A ring is wanted between a bearing and its lock nut; a lip seal also runs on it. Datum: the lower face of the bearing's inner ring, bore 80, with distances going down.

The ring slides over a ground seat of 80.015 mm. The seal is 90 x 110 x 12 and lies from 2 to 14; the fixed lid that holds it also ends at 14. The nut, M80 x 2 and 105 mm across, comes from below and clamps the ring against the bearing with about 10 kN. It turns with the ring and must not touch seal or lid.

The axis turns at up to 55 rpm, with grease above the lip and wood dust below. The nut must not tilt the bearing. 150 pieces a year.

Length is the free choice. At 14 mm the nut would rub on the seal, so I make the ring 18 mm and keep 4 mm of air between them.

The seal fixes the outside at 90. The bore is 80.055, which gives 0.04 mm of play on the seat: it slides on by hand and stays central enough for the lip. That leaves a wall of 5 mm. After the edge breaks each end still has about 920 mm2, so 10 kN presses with 11 MPa.

Dust under a lip wears a groove in soft steel, so the ring is 42CrMo4, turned from tube, hardened and then ground all over. Grinding also makes the two end faces parallel, which keeps the nut from tilting the bearing. The outer edges have 1 mm chamfers, so the ring enters the seal without cutting its lip.

The part in build123d (millimetres):

```python
"""Seal spacer. Heights go up from the nut's end at z = 0; the bearing is at z = 18."""

from build123d import *

CUT = Mode.SUBTRACT
EDGE = 0.5
FIT = 0.04
SLEEVE_TIGHT = 0.015
B7016 = (80, 125, 22)
SLEEVE_SEAL = (90, 110, 12)
SPACER_H = 18
SPACER_OUT, SPACER_IN = [(SLEEVE_SEAL[0], SPACER_H, 1)], [(B7016[0] + SLEEVE_TIGHT + FIT, SPACER_H)]


def contour(steps, z=0, way=1):
    """Radii and heights along a row of (diameter, upper end[, chamfer[, its length]]); way is -1 in a bore."""
    points, sizes = [], [None, *[s[0] for s in steps], None]
    for (d, top, *own), below, above in zip(steps, sizes, sizes[2:]):
        r, edge, lead = d / 2, (own or [EDGE])[0], (own or [EDGE])[-1]
        low, high = (d and (other is None or way * (d - other) >= 2 * edge) for other in (below, above))
        points += [(r - way * edge, z), (r, z + lead)] if low else [(r, z)]
        points += [(r, top - lead), (r - way * edge, top)] if high else [(r, top)]
        z = top
    return points


outside = SPACER_OUT
inside = SPACER_IN
start = 0
grooves = ()
recesses = ()

with BuildPart() as body:
    with BuildSketch(Plane.XZ):
        Polygon(*contour(outside, start), *contour(inside or [(0, outside[-1][1])], start, -1)[::-1], align=None)
        for d, z, width, side in [(*g, Align.MIN) for g in grooves] + [(*g, Align.MAX) for g in recesses]:
            with Locations((d / 2, z)):
                Rectangle(8, width, align=(side, Align.MIN), mode=CUT)
    revolve(axis=Axis.Z)

result = body.part
```
